Design the right cheek of a hanging frame that tilts an ultrasound probe. The datum is the tilt axis, which runs in a flanged bearing, 10 mm outside and 4 mm wide, in this cheek. At the top it joins the edge of an 8 mm plate that starts 135 mm up and runs from 22 mm in front to 83 mm behind.

The outer face carries a gear's M4 axle (13 mm in front, 22.5 up) and the mount of a 20 mm motor whose body passes through the cheek 123.5 mm up, slides 1.5 mm up and down, and is held by M3 screws 17 mm in front and behind. It also has a 6 x 3 mm magnet (46 behind, 127.5 up) and a sensor bracket on M3 screws (8 in front and behind, 26 down). The probe holder swings through the cheek between 32 and 61 mm from the axis: up to 55° either side of upright within 42 mm of the axis, and up to 36° farther out. A patient may push 30 N sideways at the axis. Two a year.

Most of these neighbours sit on one flat face, so the cheek is a flat plate. It is laser-cut from 4 mm aluminium 6061-T6, and the fitted holes are then made in one set-up on the mill, so that bearing, axle and dowels are true to each other. Four millimetres holds the bearing's body behind its flange and leaves 1 mm behind the 3 mm magnet pocket.

A large window lets the holder swing through. Its lower edge follows a 31 mm radius round the bearing, 1 mm clear of the holder. Beside the window two rails remain: the front one is 8 mm wide, and the rear one widens upward from there. If this cheek alone takes the 30 N, they see 30 × 70/(30 × 4²/6) = 26 MPa, 70 mm above the axis, where they are 30 mm wide together.

The motor's hole is 23 mm, which gives the 20 mm body its 1.5 mm each way. Three M3 screws hold the top plate's edge. Two dowels, 62 mm apart, bring the bearing in line with the one opposite.

The model, in build123d:

```python
"""Right side plate."""

import math
from build123d import *

SIDES = (-1, 1)
CLEARANCE = {2: 2.4, 2.5: 2.9, 3: 3.4, 4: 4.5, 5: 5.5, 6: 6.6}
CAP_HEAD = {2: 3.8, 2.5: 4.5, 3: 5.5, 4: 7, 5: 8.5, 6: 10}
lead_in = 0.3
dowel_d = 3
dowel_slip = dowel_d + 0.02
contact_range = (-35, 25)
pitch_limit = 30
switch_magnet_d, switch_magnet_t = 6, 3
sense_y = 46
sense_z = 394.5
slide_magnet_z = sense_z - sum(contact_range) / 2
pivot_z = 272
side_t = 4
top_z = 135
top_t = 8
top_y = (-22, 83)
edge_screws, edge_dowels = (-17, 30, 77), (-8, 54)
side_outline = [(-16, -32), (16, -32), (50, 35), (top_y[1], 118), (top_y[1], top_z + top_t), (top_y[0], top_z + top_t), (-50, 75), (-50, 35)]
side_window, hub_r = [(-28, 12), (28, 12), (42, 37), (42, 80), (24, 104), (-20, 104), (-42, 70), (-42, 37)], 31  # lets the holder roll
pivot_bearing = (5, 10, 4)
pivot_cap_z = 14
module = 0.8
lay_teeth = 20
gear_teeth = 45
lay_angle = 30
gear_centres = module * (lay_teeth + gear_teeth) / 2
lay_at = (-gear_centres * math.sin(math.radians(lay_angle)), gear_centres * math.cos(math.radians(lay_angle)))
pivot_seat = pivot_bearing[1] + 0.02
belt_centres = 101.8
gearmotor_z = lay_at[1] + math.sqrt(belt_centres**2 - lay_at[0] ** 2)
gearmotor_d = 20
mount_bolt_y = 17
belt_take_up = 1.5
sensor_bolt = (8, -26)
ring_h = 18
pitch_stop_y, pitch_stop_angle = 8, math.radians(pitch_limit + 2)
pitch_stop_z = (ring_h / 2 + CAP_HEAD[3] / 2 + pitch_stop_y * math.sin(pitch_stop_angle)) / math.cos(pitch_stop_angle)


def on(point, way, across=None):
    """The place at a point of a face whose outside looks that way."""
    return Location(Plane(origin=point, x_dir=across, z_dir=way))


def spun(profile):
    """A solid of revolution about z from its (radius, z) corners."""
    return Solid.revolve(Face(Wire.make_polygon([(r, 0, z) for r, z in profile])), 360, Axis.Z)


def sink_profile(points, way, profile):
    """Cuts a round hole at each point; the profile gives (radius, depth) from the mouth down."""
    tool = spun([(0, 0), *((r, -depth) for r, depth in profile), *([(0, -profile[-1][1])] if profile[-1][0] else [])])
    add([tool.moved(on(point, way)) for point in points], mode=Mode.SUBTRACT)


def drill(points, way, d, depth):
    sink_profile(points, way, [(d / 2, 0), (d / 2, depth)])


def bore(points, way, d, depth, both_ends=False):
    """A fitting hole with a lead-in."""
    far = [(d / 2, depth - lead_in), (d / 2 + lead_in, depth)] if both_ends else [(d / 2, depth)]
    sink_profile(points, way, [(d / 2 + lead_in, 0), (d / 2, lead_in), *far])


def tap_through(points, way, m, depth):
    drill(points, way, m, depth)


side = 1

face, way = (side_t if side > 0 else 0), (side, 0, 0)
outside = lambda points: [(face, y, z) for y, z in points]
with BuildPart() as part:
    with BuildSketch(Plane.YZ) as outline:
        Polygon(*side_outline, align=None)
        fillet(outline.vertices(), 3)
    extrude(amount=side_t)
    with BuildSketch(Plane.YZ) as window:
        Polygon(*side_window, align=None)
        Circle(hub_r, mode=Mode.SUBTRACT)
        fillet(window.vertices(), 3.5)
    extrude(amount=side_t, mode=Mode.SUBTRACT)
    bore(outside([(0, 0)]), way, pivot_seat, side_t)
    drill(outside([(y, top_z + top_t / 2) for y in edge_screws]), way, CLEARANCE[3], side_t)
    drill(outside([(y, top_z + top_t / 2) for y in edge_dowels]), way, dowel_slip, side_t)
    if side < 0:
        tap_through(outside([p for s in SIDES for p in ((0, s * pivot_cap_z), (pitch_stop_y, s * pitch_stop_z))]), way, 3, side_t)
    else:
        drill(outside([(0, gearmotor_z)]), way, gearmotor_d + 2 * belt_take_up, side_t)
        drill(outside([(sense_y, slide_magnet_z - pivot_z)]), way, switch_magnet_d + 0.1, switch_magnet_t)
        tap_through(outside([lay_at]), way, 4, side_t)
        tap_through(outside([p for s in SIDES for p in ((s * mount_bolt_y, gearmotor_z), (s * sensor_bolt[0], sensor_bolt[1]))]), way, 3, side_t)

result = part.part
```
